- Stiffens the root of a glass-fibre antenna mast where it leaves the tail of an underwater glider.
- Mast: tube 15.9 mm outside, 12 mm bore, bonded in. Keep its bending stress under 200 MPa.
- Datum: the mast's fore end, which is also the bottom of its socket.
- Socket: 20.1 mm bore, 45 mm deep, in a plastic shoe.
- Two opposed M4 set screws in the shoe, 11 mm from the datum, must pin this piece and reach the mast.
- Load: 80 N sideways, 901 mm from the datum.
- Sea water, and handling on deck.
- Needed: four a year.

At the socket's mouth the 80 N load has a lever of 856 mm, which makes 68.5 N m. The bare mast would see 257 MPa there, over its limit, so the root needs a stronger skin.

A 20 × 16 mm tube in 6061-T6 fits between mast and socket. Even if it carries the whole moment it sees 148 MPa, well under yield. It is sawn from stock tube, cross-drilled and anodised, with nothing to turn.

Length follows from the mast. At 200 MPa the bare tube takes 53 N m, a lever of 666 mm, so the sleeve must reach at least 235 mm from the datum. It is 257 mm long, and the mast sees 193 MPa beyond it.

One 4.2 mm hole goes through both walls at 11 mm. The set screws pass through it and bear on the mast, so they pin the sleeve against turning and pulling out. The moment is small at that end.

The model, in CadQuery:

```python
"""Mast sleeve."""

import cadquery as cq

AFT_ROWS = ((1221, 135), (1290, 121), (1370, 100), (1450, 76), (1530, 54), (1610, 39), (1700, 29), (1788, 26))
NECK_END = AFT_ROWS[-1][0]
SHOE_FLOOR = 1780
COLLAR_L = 12
MAST_SCREW_X = NECK_END + COLLAR_L / 2
SLEEVE_HOLE_D = 4.2
SLEEVE_D, SLEEVE_BORE, SLEEVE_END = 20, 16, 2040
MAST_X = SHOE_FLOOR + 3


def tube(outside, bore, length):
    return cq.Workplane("XY").circle(outside / 2).circle(bore / 2).extrude(length)


screw_hole = (
    cq.Workplane("XZ", origin=(0, 0, MAST_SCREW_X - MAST_X))
    .circle(SLEEVE_HOLE_D / 2)
    .extrude(SLEEVE_D, both=True)
)

sleeve = tube(SLEEVE_D, SLEEVE_BORE, SLEEVE_END - MAST_X).cut(screw_hole)

result = sleeve
```
